This part closes the underside of a bench tube shaker, 3,000 a year. Heights count from the bench, x and y from the footprint's centre, y rearward. It meets a 190 x 265 mm housing (corners 25 mm front, 38 mm rear) at height 22, and is screwed to bosses ending at height 62 at (±82, ±83). An iron chassis rests on it at height 14, with M4 threads over 10 mm feet at (±78, ±103) and at (±56, ±50); the machine weighs 56 N. A circuit board at height 21 has holes at (±47, -99.5 ±21.5) and needs air. Fins 105 mm wide, at heights 54 to 72, swing back to y 84.5; their air goes to a 50 mm fan centred at height 50, front at y 113, under a deck at 78.5, or 75 behind y 110. A belt on pulleys of 80 mm at y 17 and 32 mm at y -50 is changed from below, where a steel cover of 128 x 148 x 2 mm, held by the screws at (±56, ±50), closes the opening.

One moulding in ABS V0 can be floor, air duct and screw towers together, if every feature draws vertically. Walls and floor are 2.5 mm.

The four towers rise to height 62 and are cored from below to walls of about 2.2 mm, so they don't sink and the screws pass up inside. Low pads under the chassis put it at height 14, and the foot screws clamp the floor between foot and iron, so the weight doesn't bend the floor.

Two cheeks form the funnel. They start at y 85.7, 1.2 mm behind the swinging fins, and narrow from 106 to 51 mm at the fan. They stop 0.7 mm under the deck and step down where it does. Sills close the funnel below fins and fan.

The hatch, 92 x 132 mm, clears both pulleys. Twenty-eight slots of 4 mm under the board let air in. A 2.5 mm lip with 0.2 mm of play locates the housing.

The model, in build123d:

```python
"""Base."""

from functools import cache
from build123d import *

UP = (Align.CENTER, Align.CENTER, Align.MIN)
DOWN = (Align.CENTER, Align.CENTER, Align.MAX)
CUT = Mode.SUBTRACT


def grid(x, y):
    return [(i * x, j * y) for i in (-1, 1) for j in (-1, 1)]


CASE = 190, 265, 25, 38  # width, length, front and rear corner radius
WALL = 2.5
DRAFT = 2
BASE_Z, SEAM_Z, DECK_Z = 10, 22, 84
BASE_R = 5
LIP_H, LIP_PLAY = 2.5, 0.2  # half lap at the seam
REAR_Z = 50  # height of the fan in the rear wall
FAN_S = 50
VENT_W, VENT_PITCH = 4, 6  # air slots in the floor
TOWERS, TOWER_Z = grid(82, 83), 62
FOOT_X = 78
FOOT_Y = 103
FEET, MOUNTS = grid(FOOT_X, FOOT_Y), grid(56, 50)  # screws through the base into the chassis: the feet's and the belt cover's
HATCH = (92, 132, 12)
HATCH_Y = -4
DUCT_Y, DUCT_HALF, DUCT_T, DUCT_PLAY, THROAT_Y, THROAT_END = 85.7, 53, 2.4, 0.7, 100, 118  # funnel from the fins to the fan, roofed by the deck
FLOOR_Z = BASE_Z + WALL
CONTROL_Y = -99.5
CONTROL_Z = 21
CONTROL_HOLES = grid(47, 21.5)
ORBIT_Y = 43
TRAY = (162, 150, 22, 33)
TRAY_DEPTH = 3
LEDGE = 8
TAPE_T = 1
TRAY_Z = DECK_Z - TRAY_DEPTH - WALL
LEDGE_Z = TRAY_Z - TAPE_T - WALL
BEARING_W = 6
WAVE_H = 1
SHOULDER_H = 1
CHASSIS_Z = 14
CHASSIS_H = 23
WEIGHT_T = 6
JOURNAL = 2 * BEARING_W + WAVE_H
COLLAR_FROM = JOURNAL + SHOULDER_H
COLLAR_TO = COLLAR_FROM + WEIGHT_T
PIN_FROM = COLLAR_TO + SHOULDER_H
BRACKET_Z = CHASSIS_Z + CHASSIS_H
SHAFT_Z = BRACKET_Z - JOURNAL
CARRIER_H = 8
CARRIER_Z = SHAFT_Z + PIN_FROM
SINK_Z = CARRIER_Z + CARRIER_H


def outline(width, length, front_r, rear_r, grow=0):
    with BuildSketch() as shape:
        Rectangle(width + 2 * grow, length + 2 * grow)
        fillet(shape.vertices().group_by(Axis.Y)[0], front_r + grow)
        fillet(shape.vertices().group_by(Axis.Y)[-1], rear_r + grow)
    return shape.sketch


@cache
def base_body(inset=0):
    with BuildPart() as body:
        extrude(Pos(0, 0, SEAM_Z) * outline(*CASE, -inset), BASE_Z + inset - SEAM_Z, taper=1)
        fillet(body.edges().group_by(Axis.Z)[0], BASE_R - inset)
    return body.part


@cache
def make_base():
    with BuildPart() as base:
        add(base_body())
        add(base_body(WALL), mode=CUT)
        with BuildSketch(Plane.XY.offset(SEAM_Z)):
            add(outline(*CASE, -WALL / 2 - LIP_PLAY))
            add(outline(*CASE, -WALL), mode=CUT)
        extrude(amount=LIP_H)
        with Locations(Pos(0, 0, FLOOR_Z)):
            with Locations(*TOWERS):
                Cone(7, 6.1, TOWER_Z - FLOOR_Z, align=UP)
            with Locations(*FEET, *MOUNTS):
                Cylinder(5.5, CHASSIS_Z - FLOOR_Z, align=UP)
            with Locations((0, CONTROL_Y)), Locations(*CONTROL_HOLES):
                Cone(3.3, 3, CONTROL_Z - FLOOR_Z, align=UP)
        throat = FAN_S / 2 + 0.5
        with BuildPart():  # the funnel's cheeks rise to the deck surround, and step down under its ledge
            with BuildSketch(Plane.XY.offset(FLOOR_Z)):
                inside = [(DUCT_HALF, DUCT_Y), (DUCT_HALF, DUCT_Y + 7), (throat, THROAT_Y), (throat, THROAT_END)]
                Polygon(*[(x + DUCT_T, y + bend) for (x, y), bend in zip(inside, (0, 1.7, 1.7, 0))], *inside[::-1], align=None)
                mirror(about=Plane.YZ)
            extrude(amount=TRAY_Z - DUCT_PLAY - FLOOR_Z, taper=0.5)
            with BuildSketch(Plane((0, ORBIT_Y + TRAY[1] / 2, LEDGE_Z - DUCT_PLAY))):
                Rectangle(2 * DUCT_HALF, 2 * (LEDGE + DUCT_PLAY))
            extrude(amount=2 * WALL, taper=-DRAFT, mode=CUT)
        for y, half, top in ((DUCT_Y + DUCT_T / 2, DUCT_HALF, SINK_Z), (THROAT_END - DUCT_T, throat, REAR_Z - FAN_S / 2 - 2)):  # sills, up to the fins and to the fan
            with BuildSketch(Plane((0, y, FLOOR_Z))):
                Rectangle(2 * half + DUCT_T, DUCT_T)
            extrude(amount=top - FLOOR_Z, taper=0.5)
        with Locations(Pos(0, 0, BASE_Z)):
            with Locations(*TOWERS):
                Cone(4.8, 3.9, TOWER_Z - WALL - BASE_Z, align=UP, mode=CUT)
                Cylinder(2, TOWER_Z, align=UP, mode=CUT)
            with Locations(*FEET, *MOUNTS):
                Cylinder(2.25, CHASSIS_Z, align=UP, mode=CUT)
        with Locations((0, CONTROL_Y, CONTROL_Z)), Locations(*CONTROL_HOLES):
            Cone(1.1, 1.2, 9, align=DOWN, mode=CUT)
        with BuildSketch(Plane((0, CONTROL_Y, BASE_Z))):
            with GridLocations(VENT_PITCH, 26, 14, 2):
                SlotOverall(22, VENT_W, rotation=90)
            with Locations((0, HATCH_Y - CONTROL_Y)):
                RectangleRounded(*HATCH)
        extrude(amount=WALL, mode=CUT)
    return base.part


result = make_base()
```
